Four 150 A breakers, stacked at 104.775 mm in an indoor switchboard, need a carrier for their outer ends; the bus holds the inner ends, and each breaker weighs at most about 3.6 kg. From the cabinet's centre line, the column's mid-height and the plane of the breakers' backs, each breaker has two M4 screws at X 236, 17.5 mm above and below its middle, and the supporting rail's face lies 20.5 mm behind that plane, from X 195 to 225, with M6 threads at X 210 every 34.925 mm, the first 17.5 mm from mid-height. Beyond the breakers, which end at X 252, each row has a clip-on cover support at X 273, 16 mm wide, whose two legs stand 93 mm apart inside and hook inward 2.6 mm behind the plane; one design must serve left and, upside down, right, within the column's 419 mm, 2,000 a year.

The breakers' backs stand 20.5 mm in front of the rail, so I bend a step: a foot on the rail, a riser and a shelf. Galvanised steel of 2.5 mm suits this, and 2,000 a year suit a turret press and two bends without a die of their own.

The riser's outer face is at X 225.5, only 10.5 mm from the breakers' screws, so their load has a short lever. The M4 holes have collars drawn 1.5 mm out of the back. That gives 4 mm of thread, or 5.7 turns, where the plain sheet would give 3.6.

The shelf runs out to X 290 to take the cover supports. Each window, 16.4 × 11.8 mm, holds the neighbouring legs of two rows, and at both ends the same window becomes an open notch. Rail holes and windows lie symmetrically about mid-height, so the piece also fits upside down on the other side. It is 1.4 mm shorter than the column, to clear whatever adjoins it.

CAD program (CadQuery, mm):

```python
"""Small bracket, as it stands on the right. X runs from the cabinet's centre line, Y up from the column's mid-height, Z forward from the plane of the breakers' backs;
RAIL_Y and BREAKER_Y are depths in the cabinet."""

import cadquery as cq

FRAME_T = 2.5
COVER_T = 1.5
REBATE = 24
CLEAR_6 = 7
TAP_COLLAR = 1.5  # drawn behind the tapped holes
UNIT = 1.375 * 25.4  # mounting unit X
PLATE_GAP = 1.4
BLACK_RIVET = (273, 35)
RAIL_Y = 141
RAIL_SCREW_X = 210
BRACKET_X = (200, 223, 290)  # inner end, riser, outer end
SUPPORT_W = 16
SUPPORT_SPAN = 93
SHOULDER_Z = 95
BREAKER_Y = REBATE + COVER_T + SHOULDER_Z  # the plane of their backs

ROWS = 4
UNITS = 3  # row height in mounting units
HANDLE_X = 128  # from the board's centre line
POLE_PITCH = 35
LOAD_END = 124
LUG = (22, 20, 13)  # length, width, cable bore
LUG_X = LOAD_END - 5 - LUG[0] / 2
MOUNT_D = 4  # thread of the mounting screws
WALLS = (-POLE_PITCH / 2, POLE_PITCH / 2)


def mirrored(places):
    """Places to both sides of a middle, so that a piece fits either way up."""
    return sorted({round(s * p, 3) for p in places for s in (-1, 1)})


inner, riser, outer = BRACKET_X
foot = BREAKER_Y - RAIL_Y
pitch = UNITS * UNIT
rows = [(k - (ROWS - 1) / 2) * pitch for k in range(ROWS)]

SUPPORT_WINDOW = (SUPPORT_W + 0.4, pitch - SUPPORT_SPAN)  # takes the legs of two cover supports

bracket_screws = [(ROWS * UNITS - 3) / 2 * UNIT, UNIT / 2]
rail_holes = [(RAIL_SCREW_X, y) for y in mirrored(bracket_screws)]
mount_holes = [(HANDLE_X + LUG_X, row + y) for row in rows for y in WALLS]
windows = [(BLACK_RIVET[0], y) for y in mirrored(row + pitch / 2 for row in rows)]

Near = cq.selectors.NearestToPointSelector

# Folded sheet, with one thickness inside the bends
piece = (
    cq.Workplane("XZ")
    .polyline([
        (outer, 0),
        (riser, 0),
        (riser, foot + FRAME_T),
        (inner, foot + FRAME_T),
        (inner, foot),
        (riser + FRAME_T, foot),
        (riser + FRAME_T, -FRAME_T),
        (outer, -FRAME_T),
    ])
    .close()
    .extrude((ROWS * pitch - PLATE_GAP) / 2, both=True)
    .edges(Near((riser + FRAME_T, 0, -FRAME_T)) + Near((riser, 0, foot + FRAME_T)))
    .fillet(FRAME_T)
    .edges(Near((riser, 0, 0)) + Near((riser + FRAME_T, 0, foot)))
    .fillet(2 * FRAME_T)
)

# Tapped holes, with collars drawn from the back of the sheet
piece = (
    piece.copyWorkplane(cq.Workplane("XY", origin=(0, 0, -FRAME_T)))
    .pushPoints(mount_holes)
    .circle((MOUNT_D + FRAME_T) / 2)
    .extrude(-TAP_COLLAR)
    .copyWorkplane(cq.Workplane("XY"))
    .pushPoints(mount_holes)
    .circle(MOUNT_D / 2)
    .cutBlind(-2 * FRAME_T)
)

# Rail screws and support windows
result = (
    piece.copyWorkplane(cq.Workplane("XY"))
    .pushPoints(rail_holes)
    .circle(CLEAR_6 / 2)
    .cutBlind(2 * foot)
    .copyWorkplane(cq.Workplane("XY"))
    .pushPoints(windows)
    .rect(*SUPPORT_WINDOW)
    .cutBlind(2 * foot)
)
```
